- Fills a battery cabinet's cut-off corner, 120 x 120 mm at 45°, over live 160 A sockets.
- Datum: the slope's face, X to the rear from mid-depth, Y up from its lower edge (169.7 long).
- Outline to restore: X -117.5 to 116, top edges R25 front and R10 rear. The side's recess, 200 wide and 3 deep, runs on to 19 mm below the top.
- Slides off forward after one M5 screw, square to the slope at (67, 24).
- Pegs with 7 mm heads, 3.5 high: (-83, 15.5), (-1, 15.5), (-83, 154.2), (77, 154.2).
- Two steel runners hook under the pegs. They are screwed to the cover 17 mm above the slope, at Y 34.4 (X -92, -27, 38) and Y 135.3 (X -68, -3, 62).
- Cables stay plugged in while it slides. They leave to the rear; data leads reach 64 mm above the slope near the ridge.
- Somebody may pull it forward with 250 N.
- 10,000 a year.

The mould opens square to the slope. Top and side then both lean at 45° and release by themselves, and only the two ends need slides. PC-ABS V0 suits a cover over live sockets, as it puts itself out. Walls are 2.5 mm, the ends 2 mm.

The rear end is open up to 73 mm above the slope. A closed end would hit the plugs as the cover slides forward; the ridge of this opening lies 9 mm above the data leads.

Six bosses carry the runners. Two ribs with slanted lead-ins find the pegs' heads as the cover slides on. Once it is shut, the lower rib has passed its pegs, and the upper one rests on both upper heads, so the cover can't sag down the slope. A third rib meets the lower front peg and stops the cover when it is shut.

The screw sits in a 12 mm well on a foot that ends 0.2 mm above the panel. A 250 N pull bears on 5 x 8.8 mm of plastic there, about 6 MPa.

The lower and inner edges end in a 0.5 mm land, because a feather edge would not fill. A flat cut would miss two places, so the land follows the skin there. Across the side's recess the lower edge would run out to a sharp 45° for nearly 200 mm; on the recess's ramps the land is 0.4 to 0.6 mm. Round the top's front and rear bends the inner edge would be nearly as sharp at first and then grow blunter. The land narrows there with it: halfway round, where the edge is at 60°, it is 0.4 mm, and on the front bend it ends where the edge is nearly square. Diamond dimples 0.5 mm deep mark the front and top.

The model, in FreeCAD:

```python
"""Corner cover. A hollow wedge that is drawn square to the slope; slides form its two ends."""

import math
import FreeCAD as App
import Part
from FreeCAD import Vector

ROOT2 = math.sqrt(2)
FLIP = App.Rotation(Vector(1, 0, 0), 180)
HALF_TURN = App.Rotation(Vector(0, 0, 1), 180)
CLEAR = {3: 3.4, 4: 4.5, 5: 5.5, 6: 6.6, 8: 8.4}
PILOT = 2.3
BOSS_D = 6
RIB_DRAFT = 0.6
ROOT_R = 0.6
WIDTH, DEPTH, HEIGHT = 450, 235, 895
SHEET = 1.5
X_SIDE = WIDTH / 2
Y_FRONT = -DEPTH / 2
Y_BACK = DEPTH / 2 - SHEET
R_EDGE, R_REAR = 25, 10  # the top's edges, front and rear
WEDGE = 120
Z_WEDGE = HEIGHT - WEDGE
DIAGONAL = X_SIDE + Z_WEDGE  # x + z on the slope
SLOPE_L = WEDGE * ROOT2
RECESS_W, RECESS_DEPTH, RECESS_RAMP, RECESS_R = 200, 3, 6, 10
RECESS_Z = (116, 876)
PEG_EDGE = 15.5
PEG_X = (-83, 77)
PEG_NECK = 4
PEG_HEAD = 7
PEG_GAP = 2
LOCK, LOCK_SEAT, LOCK_BORE = (67, 24), 9, 12
COVER_R, COVER_LAND = 3, 0.8
COVER_WALL, COVER_END, COVER_GAP = 2.5, 2, 0.2  # the ends thicken with their draft
WINDOW_RIMS, WINDOW_R = (RECESS_DEPTH + COVER_WALL + 0.2, 4), 12  # what stays of the rear end, at the side and under the top
GUIDE_RIB, GUIDE_PLAY = 1.3, 0.3
GUIDE_RIBS = [(PEG_EDGE, 59, 70, 90, 6), (SLOPE_L - PEG_EDGE, Y_FRONT, 84, 104, 3.5)]  # row of pegs; start, knee and tip; lead-in
KNURL_PITCH, KNURL_LAND, KNURL_DEPTH, KNURL_BAND = 8, 1, 0.5, 60
RUNNER_TOP = 17
RUNNER_PILOTS = (9, 13.5)
LOWER_RUNNER_X = -27
RUNNER_EDGE = PEG_EDGE + PEG_NECK / 2 + 0.4
RUNNER_SCREWS = [(x, 16.5) for x in (-65, 0, 65)]


def frame(origin, x_dir, z_dir):
    x_dir, z_dir = Vector(*x_dir), Vector(*z_dir)
    return App.Placement(Vector(*origin), App.Rotation(x_dir, z_dir.cross(x_dir), z_dir, "ZXY"))


SLOPE = frame((X_SIDE, 0, Z_WEDGE), (0, 1, 0), (1, 0, 1))
RUNNERS = [
    App.Placement(Vector(LOWER_RUNNER_X, RUNNER_EDGE, 0), App.Rotation()),
    App.Placement(Vector(sum(PEG_X) / 2, SLOPE_L - RUNNER_EDGE, 0), HALF_TURN),
]


def rounded_rectangle(width, height, radius, z):
    """A wire around the z axis."""
    x, y, bulge = width / 2, height / 2, radius * (1 - 1 / ROOT2)
    u, v = x - radius, y - radius
    corners = [
        (Vector(u, -y, z), Vector(x - bulge, bulge - y, z), Vector(x, -v, z)),
        (Vector(x, v, z), Vector(x - bulge, y - bulge, z), Vector(u, y, z)),
        (Vector(-u, y, z), Vector(bulge - x, y - bulge, z), Vector(-x, v, z)),
        (Vector(-x, -v, z), Vector(bulge - x, bulge - y, z), Vector(-u, -y, z)),
    ]
    edges = []
    for corner, following in zip(corners, corners[1:] + corners[:1]):
        edges += [Part.Arc(*corner).toShape(), Part.LineSegment(corner[-1], following[0]).toShape()]
    return Part.Wire(edges)


def tapered_box(x0, x1, y0, y1, z, height, taper):
    """A box that stands on z, with its four sides leaning inwards."""
    lean = height * math.tan(math.radians(taper))
    box = Part.makeWedge(x0, 0, -y1, lean - y1, x0 + lean, x1, height, -y0, -y0 - lean, x1 - lean)
    box.rotate(Vector(0, 0, 0), Vector(1, 0, 0), 90)
    box.translate(Vector(0, 0, z))
    return box


def side_view(inset, low):
    """The cabinet seen from the side, in y and z, set in from its skin."""
    front, back, top = Y_FRONT + inset, Y_BACK - inset, HEIGHT - inset
    r_front, r_back = R_EDGE - inset, R_REAR - inset
    bulge = 1 - 1 / ROOT2
    a, b = Vector(0, front, low), Vector(0, front, top - r_front)
    c, d = Vector(0, front + r_front, top), Vector(0, back - r_back, top)
    e, f = Vector(0, back, top - r_back), Vector(0, back, low)
    curves = [
        Part.LineSegment(a, b),
        Part.Arc(b, Vector(0, front + bulge * r_front, top - bulge * r_front), c),
        Part.LineSegment(c, d),
        Part.Arc(d, Vector(0, back - bulge * r_back, top - bulge * r_back), e),
        Part.LineSegment(e, f),
        Part.LineSegment(f, a),
    ]
    return Part.Face(Part.Wire([curve.toShape() for curve in curves]))


def beyond_right(inset):
    """All that lies to the right of the recessed side, from a depth under its skin."""
    slant = math.atan2(RECESS_DEPTH, RECESS_RAMP)
    grow, blend = inset * math.tan(slant / 2), 4.5
    skin = X_SIDE - inset
    width, length, radius = RECESS_W + 2 * grow, RECESS_Z[1] - RECESS_Z[0] + 2 * grow, RECESS_R + grow
    recess = Part.makeLoft([
        rounded_rectangle(width, length, radius, 0),
        rounded_rectangle(width - 2 * RECESS_RAMP, length - 2 * RECESS_RAMP, radius - RECESS_RAMP, RECESS_DEPTH),
    ], True, True)
    place = frame((skin, 0, sum(RECESS_Z) / 2), (0, -1, 0), (-1, 0, 0))
    room = Part.makeBox(WEDGE, 2 * DEPTH, HEIGHT + WEDGE, Vector(skin, -DEPTH, 0))
    room = room.fuse(recess.transformed(place.toMatrix()))
    floor = [e for e in room.Edges if e.CenterOfMass.x < skin - RECESS_DEPTH + 0.01]
    room = room.makeFillet(blend - SHEET + inset, floor)
    rim = [
        e for e in room.Edges
        if abs(e.CenterOfMass.x - skin) < 0.01 and abs(e.CenterOfMass.y) < DEPTH / 2 and 1 < e.CenterOfMass.z < HEIGHT
    ]
    return room.makeFillet(blend - inset, rim)


def knurl_places():
    """The diamond dimples: on the front's triangle, and in two bands on the top."""
    half, places = KNURL_PITCH / 2, []
    for row in range(int(WEDGE / half)):
        for x in [X_SIDE - COVER_R - half * (1 + row % 2) - KNURL_PITCH * k for k in range(WEDGE // KNURL_PITCH)]:
            step = half * (row + 1)
            if x + HEIGHT - R_EDGE - step > DIAGONAL + KNURL_PITCH / 2:
                places.append(frame((x, Y_FRONT, HEIGHT - R_EDGE - step), (1, 0, 0), (0, 1, 0)))
            if step < KNURL_BAND and x > X_SIDE - WEDGE + KNURL_PITCH:
                places += [App.Placement(Vector(x, y, HEIGHT), FLIP) for y in (Y_FRONT + R_EDGE + step, Y_BACK - R_REAR - step)]
    return places


def knurl_dimple():
    side = (KNURL_PITCH - KNURL_LAND) / ROOT2
    dimple = tapered_box(-side / 2, side / 2, -side / 2, side / 2, 0, KNURL_DEPTH, 62)
    dimple.rotate(Vector(0, 0, 0), Vector(0, 0, 1), 45)
    return dimple


def cable_window():
    """The cover's rear end is open up to its ridge, so that it passes over the plugs and the bends of the data leads."""
    low, high = WINDOW_RIMS[0] * ROOT2, SLOPE_L - WINDOW_RIMS[1] * ROOT2
    x, middle, top = Y_BACK - R_REAR, (low + high) / 2, (high - low) / 2
    reach = WINDOW_R / ROOT2
    a, b = Vector(x, low, 0), Vector(x, high, 0)
    c, d = Vector(x, middle + reach, top - reach), Vector(x, middle - reach, top - reach)
    curves = [
        Part.LineSegment(a, b),
        Part.LineSegment(b, c),
        Part.Arc(c, Vector(x, middle, top - WINDOW_R * (ROOT2 - 1)), d),
        Part.LineSegment(d, a),
    ]
    return Part.Face(Part.Wire([curve.toShape() for curve in curves])).extrude(Vector(R_REAR, 0, 0))


def guide_rib(row, start, knee, tip, lead_in):
    """It finds the pegs' heads as the cover slides on. The upper rib stays on them and bears the cover's weight; the lower one passes its pegs."""
    underside, edge, height = PEG_GAP / 2, row + PEG_HEAD / 2 + GUIDE_PLAY, 20
    flank = [(start, edge), (knee, edge), (tip, edge + lead_in)]
    low = [Vector(x, y, underside) for x, y in flank + [(x, y + GUIDE_RIB) for x, y in flank[::-1]]]
    lean, up, high = height * math.tan(math.radians(RIB_DRAFT)), Vector(0, 0, 1), []
    for before, corner, after in zip(low[-1:] + low[:-1], low, low[1:] + low[:1]):
        m = (corner - before).normalize().cross(up)
        n = (after - corner).normalize().cross(up)
        high.append(corner + (m + n) * (lean / (1 + m.dot(n))) + up * height)
    return Part.makeLoft([Part.makePolygon(ring + ring[:1]) for ring in (low, high)], True, True)


def under_recess_land():
    """What the lower edge gives up across the side's recess, so that its land steps up there."""
    edge, floor, land = RECESS_W / 2, RECESS_W / 2 - RECESS_RAMP, Z_WEDGE + COVER_LAND
    low, high = land - RECESS_DEPTH, land + RECESS_DEPTH
    corners = [(-edge - RECESS_RAMP, low), (-floor, high), (floor, high), (edge + RECESS_RAMP, low)]
    wire = Part.makePolygon([Vector(0, y, z) for y, z in corners + corners[:1]])
    return Part.Face(wire).extrude(Vector(WIDTH, 0, 0))


def within_top_land():
    """All that the land leaves at the top's inner edge. It is the side view laid flat, so that the land follows the top's bends."""
    grow = 0.1  # keeps it off the front and rear
    room = side_view(-grow, Z_WEDGE - WEDGE).extrude(Vector(2 * HEIGHT, 0, 0))
    room.rotate(Vector(0, 0, 0), Vector(0, 1, 0), -90)
    room.translate(Vector(DIAGONAL + COVER_LAND + grow, 0, 0))
    return room


def is_beside(edge, x, y):
    """Whether an edge is centred within a boss's radius of an upright axis."""
    centre = edge.CenterOfMass
    return math.hypot(centre.x - x, centre.y - y) < BOSS_D / 2


cabinet = SLOPE.inverse()
screws = [[runner.multVec(Vector(*hole, RUNNER_TOP)) for hole in RUNNER_SCREWS] for runner in RUNNERS]

hollow = side_view(COVER_END, Z_WEDGE - WEDGE).extrude(Vector(X_SIDE, 0, 0))
hollow.translate(Vector(0, 0, COVER_END - COVER_WALL))
hollow = hollow.cut(beyond_right(COVER_WALL)).transformed(cabinet.toMatrix())
hollow = hollow.common(tapered_box(Y_FRONT + COVER_END, Y_BACK - COVER_END, -10, SLOPE_L + 10, -1, WEDGE, RIB_DRAFT))

# the side's outer edges, without the rim of its recess
side_edges = []
for edge in hollow.Edges:
    centre = SLOPE.multVec(edge.CenterOfMass)
    on_side = abs(centre.x - (X_SIDE - COVER_WALL)) < 0.01
    off_recess = abs(centre.y) > RECESS_W / 2 + RECESS_DEPTH or centre.z > RECESS_Z[1] + RECESS_DEPTH
    if on_side and off_recess and edge.CenterOfMass.z > 0:
        side_edges.append(edge)
hollow = hollow.makeFillet(1, side_edges)

# bosses for the runners
boss_r = BOSS_D / 2 - 0.3
boss_top_r = boss_r + 40 * math.tan(math.radians(RIB_DRAFT))
hollow = hollow.cut([Part.makeCone(boss_r, boss_top_r, 40, screw) for screw in screws[0] + screws[1]])
# well and foot of the locking screw
well_z = LOCK_SEAT - COVER_WALL
hollow = hollow.cut(Part.makeCone(LOCK_BORE / 2 + 1.7, LOCK_BORE / 2 + 2.2, 30, Vector(*LOCK, well_z)))
hollow = hollow.cut(Part.makeCone(4.5, 4.7, LOCK_SEAT, Vector(*LOCK, 0)))

boss_roots = [
    e for e in hollow.Edges
    if e.CenterOfMass.z > RUNNER_TOP + 1
    and any(is_beside(e, screw.x, screw.y) for screw in screws[0] + screws[1])
    and type(e.Curve) is not Part.Line
]
foot_root = [
    e for e in hollow.Edges
    if abs(e.CenterOfMass.z - well_z) < 0.01 and is_beside(e, *LOCK) and e.Length < math.pi * LOCK_BORE
]
hollow = hollow.makeFillet(ROOT_R, boss_roots + foot_root)

# rib that stops against the lower peg
hollow = hollow.cut(tapered_box(Y_FRONT, PEG_X[0] - PEG_HEAD / 2, PEG_EDGE - 0.75, PEG_EDGE + 0.75, 2, 20, -RIB_DRAFT))
for rib in GUIDE_RIBS:
    hollow = hollow.cut(guide_rib(*rib))

cover = side_view(0, Z_WEDGE + COVER_LAND).extrude(Vector(WEDGE, 0, 0))
cover.translate(Vector(X_SIDE - WEDGE, 0, 0))
cover = cover.makeFillet(COVER_R, [
    e for e in cover.Edges
    if e.CenterOfMass.x > X_SIDE - 0.01 and e.CenterOfMass.z > Z_WEDGE + COVER_WALL
])
cover = cover.cut(beyond_right(0)).cut(under_recess_land()).common(within_top_land())
cover = cover.transformed(cabinet.toMatrix())
cover = cover.common(Part.makeBox(2 * DEPTH, 2 * WEDGE, WEDGE, Vector(-DEPTH, -10, COVER_GAP)))
cover = cover.cut(hollow)
cover = cover.cut(cable_window())

bore = Part.makeCone(LOCK_BORE / 2 - 0.2, LOCK_BORE / 2 + 0.3, 30, Vector(*LOCK, LOCK_SEAT))
bore = bore.makeFillet(ROOT_R, [e for e in bore.Edges if e.CenterOfMass.z < LOCK_SEAT + 0.01])
cover = cover.cut(bore)
cover = cover.cut(Part.makeCylinder(CLEAR[5] / 2, LOCK_SEAT, Vector(*LOCK, 0)))

for row, depth in zip(screws, RUNNER_PILOTS):
    cover = cover.cut([Part.makeCone(PILOT / 2 + 0.05, PILOT / 2 - 0.1, depth, screw) for screw in row])

dimple = knurl_dimple()
cover = cover.cut([dimple.transformed((cabinet * place).toMatrix()) for place in knurl_places()])

result = cover
Part.show(result)
```
